Sample has to pass through an evacuated glass housing without touching its walls or the flask joint below. This part carries it. Take the housing's lower end as height 0, on a vertical axis.

The housing's bore is 16.4 mm at 0 and 18.4 mm from 40 up. At the top is an open conical seat, 13.2 mm across at 65.8 and 14.4 mm at 68.2, in a dome sloping at 40°. The part enters from above and must close this seat gas-tight. A socket, 8.2 mm outside with a 5 mm bore, stands on it at height 73. Both neighbours are borosilicate glass 3.3.

Drops must leave at least 10 mm below the housing; liquid may stand 25 mm below it. Expect solvents, −80 to 200 °C and an accidental 10 N sideways at the lower end, or 30 N at the socket's rim at 86. We need 500 a year.

To be fused to both neighbours, the part is made of their glass, borosilicate 3.3. It is worked from tube: the ring is raised, the collar necked, and the tip cut wet after annealing.

A 10 mm tube with a 7 mm bore leaves a 3.2 mm gap at the housing's narrow end. The 10 N knock gives about 10 × 77 / 75 mm³ = 10 MPa under the ring. An 8 mm tube of the same wall would see about 18 MPa. A 1.5 mm radius eases that corner, but the tip still needs care when lowered.

The conical ring fills the seat and continues the dome's slope, so its seam lies open to the flame. The top narrows to the socket's 8.2 and 5 mm, where the 30 N gives 30 × 13 / 46.6 mm³ = 8.4 MPa.

The tip is slanted by 27° to gather drops at one point, 11.2 mm below the housing after polishing.

The model, in CadQuery:

```python
"""Drip tube."""

from math import cos, radians, tan
import cadquery as cq

POLISH = 0.4  # radius of a fire-polished edge
FLOW_R, SEAL_R, BLEND_R = 0.8, 1.5, 3  # radii that the flame leaves at a rim, at a seal and at a change of size
STEP = 1  # length over which a tube changes size
SHANK_D = 22
WALL = 1.8
DOME_Z = 65
DOME_SLOPE = 40
SEAT_D, RING_D = 13.2, 14.4  # the seat's lower and upper edge
SEAL_D, COLLAR_D, COLLAR_Z, COLLAR_R = 10.4, 9.8, 71, 2.5
CROWN_Z = COLLAR_Z + 2 * STEP  # the socket is fused on above the collar's fillet
DRIP_D, DRIP_BORE, BEVEL = 10, 7, 27
DRIP_OUT = 11.5  # its point below the housing, before polishing
BLANK_Z = -DRIP_OUT - 1  # lower end of the tube before it is bevelled
STEM_D = 8.2
STEM_BORE = 5


def dome_z(r, depth=0):
    """Height of the dome at radius r, so deep under its outside."""
    slope = radians(DOME_SLOPE)
    return DOME_Z + (SHANK_D / 2 - r) * tan(slope) - depth / cos(slope)


ROOF_Z = dome_z(RING_D / 2, WALL)  # top of the gas space
SEAT = [(SEAT_D / 2, ROOF_Z), (RING_D / 2, dome_z(RING_D / 2))]


def drip_outside():
    """Tube, the ring that closes the dome, and the collar that takes the socket."""
    return [
        (DRIP_D / 2, BLANK_Z),
        (DRIP_D / 2, ROOF_Z, SEAL_R),
        *SEAT,
        (SEAL_D / 2, dome_z(SEAL_D / 2), SEAL_R),
        (COLLAR_D / 2, COLLAR_Z, FLOW_R),
        (STEM_D / 2, COLLAR_Z + STEP, COLLAR_R),
        (STEM_D / 2, CROWN_Z),
    ]


def drip_inside():
    """The bore, which narrows in the collar to that of the socket's stem."""
    return [
        (DRIP_BORE / 2, BLANK_Z),
        (DRIP_BORE / 2, dome_z(RING_D / 2), BLEND_R),
        (STEM_BORE / 2, COLLAR_Z + STEP, BLEND_R),
        (STEM_BORE / 2, CROWN_Z),
    ]


def section(profile):
    """The face between a profile and its axis."""
    start = (0, profile[0][1])
    sketch = cq.Sketch().polygon([start, *[p[:2] for p in profile], (0, profile[-1][1]), start])
    for r, z, radius in (p for p in profile if len(p) == 3):
        sketch = sketch.reset().vertices(cq.selectors.NearestToPointSelector((r, z, 0))).fillet(radius)
    return sketch.reset()


def turned(profile):
    """The solid of revolution inside a profile."""
    return cq.Workplane("XZ").placeSketch(section(profile)).revolve(360, (0, 0, 0), (0, 1, 0))


slant = tan(radians(BEVEL))
bevel_plane = cq.Plane(origin=(DRIP_D / 2, 0, -DRIP_OUT), xDir=(1, 0, -slant), normal=(slant, 0, 1))
offcut = cq.Workplane(bevel_plane).rect(4 * DRIP_D, 4 * DRIP_D).extrude(-2 * DRIP_D)

result = (
    turned(drip_outside())
    .cut(turned(drip_inside()))
    .cut(offcut)
    .faces("<Z")
    .edges()
    .fillet(POLISH)
)
```
